On a mask aligner's turret, one hub joins the spindle to the two things that swing: a microscope in front and an exposure head above. The spindle's flange, 100 across, is the datum at z = 0 and has a spigot of 44.96, 4 high, with a 34 mm cable bore; the head's base plate lies at z = 75 and has a bore of 55, and the microscope's arm ends in an upright face 72 wide, from z = 4 to 60, which stands 40 in front of the axis and must go back square after removal. The microscope weighs about 5 kg, centred 215 from the axis, the head about 11 kg with a smaller moment at right angles to it, and the microscope's three thin leads come in over the arm, one to go down the spindle and two up into the head; production is 40 a year.

The hub is a thick ring with one flat side, turned from 6061 tube, so the way for the cables is there from the start. The bore of 45 centres it on the spindle, and a spigot of 54.9 on top centres the head's plate.

The flat lies 40 from the axis. At a diameter of 110 it is 2 x √(55² - 40²) = 75.5 wide, enough for the 72 of the arm.

The microscope pulls on the flat with 5 x 9.81 x 0.175 = 8.6 N m. The upper two of four M6 screws stand 44 above the arm's lower edge, so they share 8.6 / 0.044 = 195 N. Two 6 mm dowels between the rows bring the arm back to its place.

Spindle and head take four M6 threads each, on a radius of 40. Their holes end 18 from either face, and the arm's screws at z = 26 and 48 pass between them.

A slot 26 wide, open at the top, lets the leads in above the arm.

The part in build123d (millimetres):

```python
"""Turret hub."""

from math import cos, radians, sin
from build123d import *

UP = (0, 0, 1)
DOWN = (0, 0, -1)
FRONT = (-1, 0, 0)
CUT = Mode.SUBTRACT
PITCH = {2: 0.4, 3: 0.5, 4: 0.7, 5: 0.8, 6: 1, 8: 1.25, 10: 1.5, 12: 1.75}
DOWEL_SEAT = {3: 2.98, 4: 3.98, 6: 5.98, 8: 7.98}
DOWEL_DEPTH = 12


def at(point, way=UP, across=None):
    """A place whose z points along way, and whose x along across."""
    return Location(Plane(point, x_dir=across, z_dir=way))


def both(size, middle=0):
    return middle - size, middle + size


def grid(xs, ys, zs, way=UP):
    xs, ys, zs = (v if isinstance(v, (tuple, list)) else (v,) for v in (xs, ys, zs))
    return [at((x, y, z), way) for x in xs for y in ys for z in zs]


def polar(radius, angle):
    return radius * cos(radians(angle)), radius * sin(radians(angle))


def circle(radius, angles, z, way=UP):
    return [at((*polar(radius, angle), z), way) for angle in angles]


BASE_Z = 36
BASE_H = 36
DECK_T = 3
DECK_Z = BASE_Z + BASE_H + DECK_T
COLUMN_H = 252
COLUMN_TOP = DECK_Z + COLUMN_H
DIAGONAL = (45, 135, 225, 315)
DISC_Z = COLUMN_TOP + 2
DISC_T = 9
SPINDLE_FLANGE_T = 8
HUB_Z, HUB_D, HUB_FLAT, HUB_SCREW_R = DISC_Z + DISC_T + SPINDLE_FLANGE_T, 110, -40, 40
HEAD_Z = 421
ARM_Z = 350
ARM_H = 56
ARM_DOWEL_Z = 383
ARM_SCREW_Y, ARM_SCREW_Z = both(27), both(11, ARM_DOWEL_Z)


def block(x, y, z, radius=0, mode=Mode.ADD, plane=Plane.XY):
    """A pad or pocket between the given limits, its upright corners rounded."""
    with BuildSketch(plane.offset(z[0])) as outline:
        with Locations(((x[0] + x[1]) / 2, (y[0] + y[1]) / 2)):
            if radius:
                RectangleRounded(x[1] - x[0], y[1] - y[0], radius)
            else:
                Rectangle(x[1] - x[0], y[1] - y[0])
    extrude(outline.sketch, z[1] - z[0], dir=plane.z_dir, mode=mode)


def outline(corners):
    """A face through corners (u, v) or (u, v, radius)."""
    with BuildSketch() as sketch:
        Polygon(*[corner[:2] for corner in corners], align=None)
        for u, v, radius in (corner for corner in corners if len(corner) == 3):
            fillet(sketch.vertices().sort_by_distance((u, v, 0))[0], radius)
    return sketch.sketch


def turned(profile, mode=Mode.ADD):
    """Revolves corners (r, z) or (r, z, radius) about z."""
    revolve(Plane.XZ * outline(profile), Axis.Z, mode=mode)


def drill(places, d, depth, mode=CUT):
    with Locations(*places):
        Cylinder(d / 2, depth, align=(Align.CENTER, Align.CENTER, Align.MAX), mode=mode)


def tap(places, size, depth):
    """Blind threads, with the tap drill three pitches deeper."""
    drill(places, size, depth)
    drill(places, round(size - PITCH[size], 1), depth + 3 * PITCH[size])


top = HEAD_Z - HUB_Z
with BuildPart() as hub:
    turned([(22.5, 0), (HUB_D / 2 - 1, 0), (HUB_D / 2, 1), (HUB_D / 2, top), (27.45, top), (27.45, top + 3.5), (27, top + 4), (22.5, top + 4)])
    block((-HUB_D, HUB_FLAT), both(HUB_D), (0, top), mode=CUT)
    tap(circle(HUB_SCREW_R, DIAGONAL, top) + circle(HUB_SCREW_R, DIAGONAL, 0, DOWN), 6, 15)
    tap(grid(HUB_FLAT, ARM_SCREW_Y, [z - HUB_Z for z in ARM_SCREW_Z], FRONT), 6, 14)
    drill(grid(HUB_FLAT, ARM_SCREW_Y, ARM_DOWEL_Z - HUB_Z, FRONT), DOWEL_SEAT[6], DOWEL_DEPTH + 0.6)
    # Way in for the microscope's cables
    block((-HUB_D, 0), both(13), (ARM_Z + ARM_H - HUB_Z - 12, top + 4), mode=CUT)

result = hub.part
```
